Inside a chip test socket, this contact joins one chip land to one hole in a circuit board. Heights are from the board's top face, radii from the chip's middle.
- Land: 0.2 mm wide, at least 0.3 mm long, outer end at radius 3.0, pressed down to height 7.4. Neighbours sit at 0.4 mm pitch.
- Force on the land: 0.05 to 0.08 N at 0.3 mm deflection, with a short wipe.
- Moulded chip plate above: tip slot 0.2 mm wide, radius 2.53 to 3.05. Its underside is at 6.3 out to radius 4.4, rising to 7.2 at 4.7.
- Moulded base: groove 0.14 mm wide at its floor, height 2.6, radius 2.25 to 9.7. A tail slot 0.8 mm long is centred at radius 4.2 and ends at height 1.2.
- Board: 1.6 mm thick, 0.6 mm hole, 0.6 mm of tail showing.
- It is pushed in from above and must stay put.
- 1 A, under 100 milliohms, 150 °C, 10,000 cycles; 320,000 a year.

At 0.4 mm pitch there is no width to bend a strip flat, so the contact is a flat blank of 0.12 mm beryllium copper standing on edge. A progressive die suits 320,000 a year, and the whole spring lies in the outline. The tip meets the land with a cut edge, so the contacts are plated after stamping, with gold over nickel. Bare beryllium copper tarnishes at 150 °C, and 0.07 N is too light to keep it under 100 milliohms.

The beam runs 5.95 mm from a stiff outer post to the tip. It tapers from 0.26 to 0.2 mm deep and gives about 0.07 N at 0.3 mm. Root stress is 0.07 × 5.95 / (0.12 × 0.26² / 6) ≈ 310 MPa, low for hardened strip. Near the tip the beam cranks down to pass under the chip plate's deeper middle, then rises into the slot.

The tip stands 0.3 mm above the pressed land. It starts at radius 2.85 and wipes 0.07 mm inward, which keeps its middle on the shortest land.

A tab over the post and a toe at the inner end lie open from above for the seating punch. Barbs make the tail 1.0 mm wide, so they bite into the ends of its 0.8 mm slot.

CAD program (FreeCAD, mm):

```python
"""Contact A."""

from math import radians, sin, tan

import FreeCAD as App
import Part
from FreeCAD import Vector

STANDOFF = 0.5
RELIEF_TOP = 1.2
GROOVE_FLOOR = 2.6
STRIP, BEAM_ROOT_W, BEAM_W, BEAM_TOP, CRANK_W, CRANK_TOP, KNEE = 0.12, 0.26, 0.2, 6.85, 0.36, 6.1, 5.25
TIP_AT, TIP_W, DEFLECTION = 2.85, 0.24, 0.3
ROOT_FROM, ROOT_TO, ROOT_H, POST_W, TAB_W, TAB_TOP = 2.35, 9.6, 1, 0.8, 0.55, 7
TAILS = {"A": 4.2, "B": 5.5, "C": 6.8}  # staggered, for 0.6 holes in a 1.6 board
TAIL_W, TAIL_L, TAIL_SLOT, BARB = 0.36, 2.2, 0.8, 0.1  # the tail is shorter than the moulded base's 3 mm locating pegs, which find the board first
SEAT = 7.4


def contact_edges(kind):
    """Corners (r, height, radius) of the flat blank: from the carrier tab over beam and tip, round the window, and under root and barbed tail."""
    tail, small = TAILS[kind], 0.1
    top, post, tab, tip = GROOVE_FLOOR + ROOT_H, ROOT_TO - POST_W, ROOT_TO - TAB_W, SEAT + DEFLECTION
    inner, outer, ankle, under = TIP_AT - TIP_W / 2, TIP_AT + TIP_W / 2, KNEE - (BEAM_TOP - CRANK_TOP), CRANK_TOP - CRANK_W
    heel, neck = ankle + CRANK_W * tan(radians(45 / 2)), BEAM_TOP - BEAM_W
    flank = [(0.1, -TAIL_L, 0), (TAIL_W / 2, 0.4 - TAIL_L, 0), (TAIL_W / 2, STANDOFF, 1), (TAIL_SLOT / 2 + BARB, RELIEF_TOP + 0.3, 0),
             (TAIL_SLOT / 2, RELIEF_TOP + 0.35, 0), (TAIL_SLOT / 2, GROOVE_FLOOR, 0.06)]
    over = [(tab, TAB_TOP, 0), (tab, BEAM_TOP, small), (KNEE, BEAM_TOP, 0.6), (ankle, CRANK_TOP, 0.4), (outer, CRANK_TOP, 2 * small), (outer, tip, small), (inner, tip, small)]
    window = [(inner, CRANK_TOP, 0), (inner + CRANK_W, under, 0.3), (heel, under, 0.6), (heel + neck - under, neck, 0.4),
              (post, BEAM_TOP - BEAM_ROOT_W, 0.3), (post, top, 0.3), (ROOT_FROM, top, 0)]
    below = [(ROOT_FROM, GROOVE_FLOOR, small), *[(tail - w, z, radius) for w, z, radius in flank[::-1]]]
    behind = [*[(tail + w, z, radius) for w, z, radius in flank], (ROOT_TO, GROOVE_FLOOR, 0.3), (ROOT_TO, TAB_TOP, 0)]
    return over, window, below, behind


def rounded_outline(corners):
    """Closed wire through the corners (x, y, radius), each rounded by its radius."""
    points = [Vector(x, y, 0) for x, y, radius in corners]
    edges = []
    first = last = None
    for i, (x, y, radius) in enumerate(corners):
        corner = points[i]
        start = end = corner
        if radius:
            back = (points[i - 1] - corner).normalize()
            ahead = (points[(i + 1) % len(points)] - corner).normalize()
            half = back.getAngle(ahead) / 2
            start = corner + back * (radius / tan(half))
            end = corner + ahead * (radius / tan(half))
            middle = corner + (back + ahead).normalize() * (radius / sin(half) - radius)
        if last is None:
            first = start
        else:
            edges.append(Part.LineSegment(last, start).toShape())
        if radius:
            edges.append(Part.Arc(start, middle, end).toShape())
        last = end
    edges.append(Part.LineSegment(last, first).toShape())
    return Part.Wire(edges)


def make_contact(kind):
    """A tapered beam on a stiff post; the tab and the root's toe lie open from above, for the punch that seats it.
    Drawn unloaded, its tip in the chip by the deflection"""
    corners = sum(contact_edges(kind), [])
    blank = Part.Face(rounded_outline(corners))
    return blank.extrude(Vector(0, 0, STRIP))


result = make_contact("A")
Part.show(result)
```
